A cover is wanted for the motor driver that sits in the open beside each knee of an exhibit robot, where visitors can touch it. Two per robot, forty a year.

Datum: the mounting face of its base, z outward, y along the leg. The base is a plate, 68 x 70 mm, whose top is at z = 2.5. Four posts on it, 9 mm in diameter, stand under the board's holes and carry the board at z = 5. An ear at each x side, 12 mm wide and 44 mm long, takes the screws to the leg and must stay free. The circuit board, 62 x 64 x 1.6 mm, has its top at z = 6.6 and four 3.2 mm holes at 54 x 56 mm. Tapping screws, 2.9 x 13 mm, come from behind with their heads seated at z = 2.4; they must clamp base, board and cover together.

Parts on the board need 10 mm of height, and the terminals along the +y edge need 15 mm. Cables enter at both y ends, over a width of up to 44 mm. The board gives off some heat. No load but knocks.

Forty a year does not pay for a mould, and the inside has posts and steps, so this is printed in PA12 powder with 2 mm walls.

I follow the board's two heights instead of boxing it at the taller one. The roof is at z = 19 over most of the board and steps up to 26 over the terminals, from y = 5 to the +y end. That leaves 10.4 and 17.4 mm above the board.

Four posts, 6.8 mm in diameter, reach down from the roof to the board's top, so the screws from behind clamp everything at once and none shows outside. Their 2.3 mm pilot holes are 9.8 mm deep. A screw's point ends at z = 15.4 and the hole at 16.4, so it cannot bottom.

Both end walls have a 44 mm wide mouth, 10.4 mm high at the low end and 15 mm at the terminals. Seven slots, 2 x 22 mm, in the low roof let warm air out. Each side wall also has one 2 mm hole.

CAD program (build123d, mm):

```python
"""Driver lid. Stepped: the high half, at +y, covers the terminals."""

from build123d import *

BELOW = (Align.CENTER, Align.CENTER, Align.MAX)
ABOVE = (Align.CENTER, Align.CENTER, Align.MIN)
TAPPING_PILOT = 2.3
TAPPING_DEPTH = 9.8
CASE_W, CASE_L, CASE_LOW, CASE_HIGH, CASE_STEP, CASE_WALL = 68, 70, 19, 26, 5, 2
CASE_SIDE_HOLES = {-1: (-22, 8, 2), 1: (7, 8, 2)}  # one in each side of a knee's case: place, height and diameter
CASE_FLOOR = 2.5
BOARD_T = 1.6
BOARD_Z = 5
BOARD_HOLES = (54, 56)
CASE_MOUTH, MOUTH_LOW, MOUTH_HIGH = 44, 10.4, 15  # cable openings at both ends


def discs(holes, plane=Plane.XY):
    return Sketch([Face(Wire.make_circle(d / 2, Plane(plane.from_local_coords((x, y)), plane.x_dir, plane.z_dir))) for x, y, d in holes])


def board_holes():
    return [(i * BOARD_HOLES[0] / 2, k * BOARD_HOLES[1] / 2) for i in (-1, 1) for k in (-1, 1)]


with BuildPart() as lid:
    for wall, mode in ((0, Mode.ADD), (CASE_WALL, Mode.SUBTRACT)):
        with BuildSketch(Plane.XY.offset(CASE_FLOOR)):
            RectangleRounded(CASE_W - 2 * wall, CASE_L - 2 * wall, 3 - wall)
        extrude(amount=CASE_LOW - CASE_FLOOR - wall, mode=mode)
        with BuildSketch(Plane.XY.offset(CASE_FLOOR)):
            with Locations((0, CASE_STEP + wall)):
                RectangleRounded(CASE_W - 2 * wall, CASE_L / 2 - CASE_STEP - 2 * wall, 3 - wall, align=(Align.CENTER, Align.MIN))
        extrude(amount=CASE_HIGH - CASE_FLOOR - wall, mode=mode)
    for x, y in board_holes():
        with Locations((x, y, BOARD_Z + BOARD_T)):
            Cylinder(3.4, (CASE_HIGH if y > 0 else CASE_LOW) - BOARD_Z - BOARD_T - 1, align=ABOVE)
            Cylinder(TAPPING_PILOT / 2, TAPPING_DEPTH, align=ABOVE, mode=Mode.SUBTRACT)
    for way, height in ((-1, MOUTH_LOW), (1, MOUTH_HIGH)):
        with Locations((0, way * (CASE_L - CASE_WALL) / 2, BOARD_Z + BOARD_T)):
            Box(CASE_MOUTH, CASE_WALL, height, align=ABOVE, mode=Mode.SUBTRACT)
    for way, hole in CASE_SIDE_HOLES.items():
        extrude(discs([hole], Plane.YZ.offset(way * CASE_W / 2)), amount=-way * CASE_WALL, mode=Mode.SUBTRACT)
    with Locations((0, -12, CASE_LOW)):  # vents
        with GridLocations(6, 0, 7, 1):
            Box(2, 22, CASE_WALL, align=BELOW, mode=Mode.SUBTRACT)

result = lid.part
```
